Two of these form a folding propeller that turns clockwise seen from above. The pair must lift 28 N at 3,700 rpm for 0.7 N m, and 50 N at 5,000 rpm. Each swings on a fixed steel spacer 8 mm in diameter, 19 mm from the shaft. Hub and strap are 8 mm apart there; two 0.8 mm washers, 15 mm across, and a spring washer 0.7 mm high take part of that. The next rotor's shaft is 582 mm away, and its propeller is equally large. In flight the pivot sees a pull of about 1 kN, and for transport the blade folds sideways by 90 degrees. Spray mist, dust and sun are constant. We use 24,000 a year.

Lift at low power asks for a large disc. The tip runs at 266.5 mm radius, which leaves 582 - 533 = 49 mm between neighbouring propellers. The blade is moulded in glass-filled nylon, in a tool that parts along the twisted chord.

Beyond 73 mm radius the pitch is a constant 178 mm: the chord leans about 16 degrees at 97 mm radius and 6 at the tip. There the chord is 50 and 9 mm, or 48 and 9 mm seen from above. A camber of about 4 per cent adds lift: 2.5 from the curved line that the section is drawn on, and the rest because most of the thickness lies above that line. Thickness falls from 5.4 mm at the root to 1.3 at the tip, and the edges keep a 0.9 mm land that the mould can fill.

The root is a 24 mm boss with an 8.2 mm bore, free to swing. Its height is what the stack leaves: 8 - 1.6 - 0.7 = 5.7 mm. Beside the bore the pull gives 1,000 N / (15.8 x 5.7 mm²) = 11 MPa. Thrust also bends the narrow neck just outside the boss, and that needs a test run.

The model, in CadQuery:

```python
"""Blade CW, along x from its pivot, which lies 19 mm from the shaft; z = 0 is the boss's mid height. The stations' radii count from the shaft."""

import math
import cadquery as cq

PROP_D, PROP_PITCH = 533, 178
BLADE_PIVOT, BLADE_BOSS_D, BLADE_LAND, BLADE_CAMBER = 19, 24, 0.9, 0.025
BLADE_SECTION = [(0, 0), (0.1, 0.65), (0.35, 1), (0.7, 0.65), (1, 0)]  # shares of the chord and of the thickness
BLADE_STATIONS = [(23, 19, 5.4), (36, 21, 5), (52, 31, 4.4), (72, 42, 4), (97, 48, 3.7), (130, 46, 3.2), (168, 40, 2.7),
                  (205, 33, 2.3), (235, 26, 1.9), (255, 18, 1.6), (PROP_D / 2, 9, 1.3)]
WASHER_T = 0.8
WAVE_GAP = 0.7
SPACER_D = 8
SPACER_L = 10
SPACER_SINK = 2
BLADE_ROOT_T = SPACER_L - SPACER_SINK - WAVE_GAP - 2 * WASHER_T


def blade_slope(r):
    """Rise of the chord toward the leading edge: constant pitch, fading out at the root."""
    t = min(1, max(0, (r - BLADE_STATIONS[0][0]) / 50))
    return PROP_PITCH / (2 * math.pi * r) * t * t * (3 - 2 * t)


def blade_fade(r):
    return min(1, (r - BLADE_STATIONS[0][0]) / 70)


def camber_line(r, chord, s):
    """Across and up, at that share of the chord from the leading edge."""
    across = chord * (0.42 - s)
    return across, across * blade_slope(r) + 4 * s * (1 - s) * chord * BLADE_CAMBER * blade_fade(r)


hand = -1

sections = []
for r, chord, thick in BLADE_STATIONS:
    above = 0.5 + 0.4 * blade_fade(r)
    line = [(*camber_line(r, chord, s), f) for s, f in BLADE_SECTION]
    upper, lower = ([(hand * y, z + side * (BLADE_LAND / 2 + (thick - BLADE_LAND) * share * f)) for y, z, f in line]
                    for side, share in ((1, above), (-1, 1 - above)))
    sections.append(
        cq.Workplane("YZ", origin=(r - BLADE_PIVOT, 0, 0))
        .moveTo(*upper[0])
        .spline(upper[1:], includeCurrent=True)
        .lineTo(*lower[-1])
        .spline(lower[-2::-1], includeCurrent=True)
        .close()
        .val()
    )
blade = cq.Workplane(obj=cq.Solid.makeLoft(sections))

boss = (
    cq.Workplane("XZ")
    .polyline([(0, -BLADE_ROOT_T / 2), (-(BLADE_BOSS_D - 0.2) / 2, -BLADE_ROOT_T / 2), (-BLADE_BOSS_D / 2, 0),
               (-(BLADE_BOSS_D - 0.2) / 2, BLADE_ROOT_T / 2), (0, BLADE_ROOT_T / 2)])
    .close()
    .revolve(360, (0, 0), (0, 1))
)

# a flat for the gate
flat = cq.Workplane(origin=(0.1 - BLADE_BOSS_D, 0, 0)).box(BLADE_BOSS_D, 2 * BLADE_BOSS_D, BLADE_BOSS_D)
bore = cq.Workplane().circle((SPACER_D + 0.2) / 2).extrude(BLADE_ROOT_T, both=True)

result = blade.union(boss).cut(flat).cut(bore)
```
